This idler is the third stage in a toy robot's walking gearbox. It takes the drive from a 10-tooth pinion, reduces it 3.2 to 1, and passes it on at 3.6 to 1 to a 36-tooth wheel. All gears are module 0.5 at 20 degrees.

Measured along the axes from the gearbox's middle plane:
- the driving pinion, shifted +0.3, lies from 0.9 to 3.7 mm, 10.5 mm away;
- the driven wheel, shifted -0.3, from 4.1 to 7.4 mm, 11.5 mm away;
- a thrust face 4.2 mm across stands at 0.8 mm, and the gearbox wall at 8.0 mm.

A wheel of 7.85 mm tip radius turns with the driving pinion and ends at 0.9 mm. The driven wheel's shaft is up to 5.4 mm across, and its hub, 7 mm across, starts at 3.8 mm. Our gear turns on a fixed steel pin of 2 mm, greased, at about 250 rpm. When the robot is held, the output mesh sees 22 N. We build 200,000 robots a year.

The ratios fix 32 teeth on the wheel and 10 on the pinion. Moulding both as one piece in acetal carries the torque between them without a joint, and acetal runs well on a steel pin.

Ten teeth would be undercut, so the pinion is shifted outward by 0.3 and the wheel inward by as much. That suits both mating gears and keeps the centres at 10.5 and 11.5 mm.

The wheel is 2 mm wide, from 1.5 to 3.5 mm. The pinion runs on to 7.8 mm, past both edges of the driven wheel, whose 3.3 mm of face carries the 22 N. The neighbouring wheel passes 0.6 mm from ours, so only a 3.9 mm hub reaches back to the thrust face.

The bore has 0.12 mm of play and the gear 0.4 mm along its pin. The gate sits in a well 0.6 mm deep in the hub's end, so that its mark cannot rub on the thrust face or use up that play.

The model, in CadQuery:

```python
"""Third gear."""

import math
import cadquery as cq


def tan(degrees):
    return math.tan(math.radians(degrees))


def polar(r, degrees):
    return r * math.cos(math.radians(degrees)), r * math.sin(math.radians(degrees))


MODULE, SHIFT, BACKLASH = 0.5, 0.3, 0.12
PINION_TEETH = 10
THIRD_TEETH = 32
SHAFT_D = 2
THIRD_X = (1, 1.5, 3.5, 7.8)
HUB_D = 3.9
MARK_WELL_D = 2.2
MARK_WELL_H = 0.6
HUB_MARK_R = 1.65


def teeth(count, shift, start, end):
    """Involute teeth, pressure angle 20 degrees, with one tooth on the x axis."""
    pitch, angle = MODULE * count / 2, math.radians(20)
    base, root, tip = pitch * math.cos(angle), pitch - MODULE * (1.25 - shift), pitch + MODULE * (shift + (0.85 if shift > 0 else 1))
    involute = lambda r: math.tan(a := math.acos(base / max(r, base))) - a
    half = lambda r: math.degrees((MODULE * (math.pi / 2 + 2 * shift * math.tan(angle)) - BACKLASH / 2) / (2 * pitch) + involute(pitch) - involute(r))
    outline = cq.Workplane("XY", origin=(0, 0, start)).moveTo(*polar(root, half(root) - 360 / count))
    for k in range(count):
        left, right = ([polar(r, 360 * k / count + way * half(r)) for r in (root, (root + 2 * tip) / 3, tip)] for way in (-1, 1))
        outline = (
            outline.lineTo(*left[0])
            .threePointArc(left[1], left[2])
            .lineTo(*right[2])
            .threePointArc(right[1], right[0])
        )
    return outline.close().extrude(end - start)


def mark_well(r, face, way):
    """The well for a gate mark, which goes that way into a gear's face."""
    return cq.Workplane(obj=cq.Solid.makeCone(
        MARK_WELL_D / 2, MARK_WELL_D / 2 - tan(10) * MARK_WELL_H, MARK_WELL_H,
        cq.Vector(r, 0, face), cq.Vector(0, 0, way),
    ))


hub, back, front, end = THIRD_X

gear = (
    teeth(THIRD_TEETH, -SHIFT, back, front)
    .union(teeth(PINION_TEETH, SHIFT, front, end))
    .union(cq.Workplane("XY", origin=(0, 0, hub)).circle(HUB_D / 2).extrude(back - hub))
    .faces("<Z").workplane().hole(SHAFT_D + 0.12)
    .cut(mark_well(HUB_MARK_R, hub, 1))
)

result = gear
```
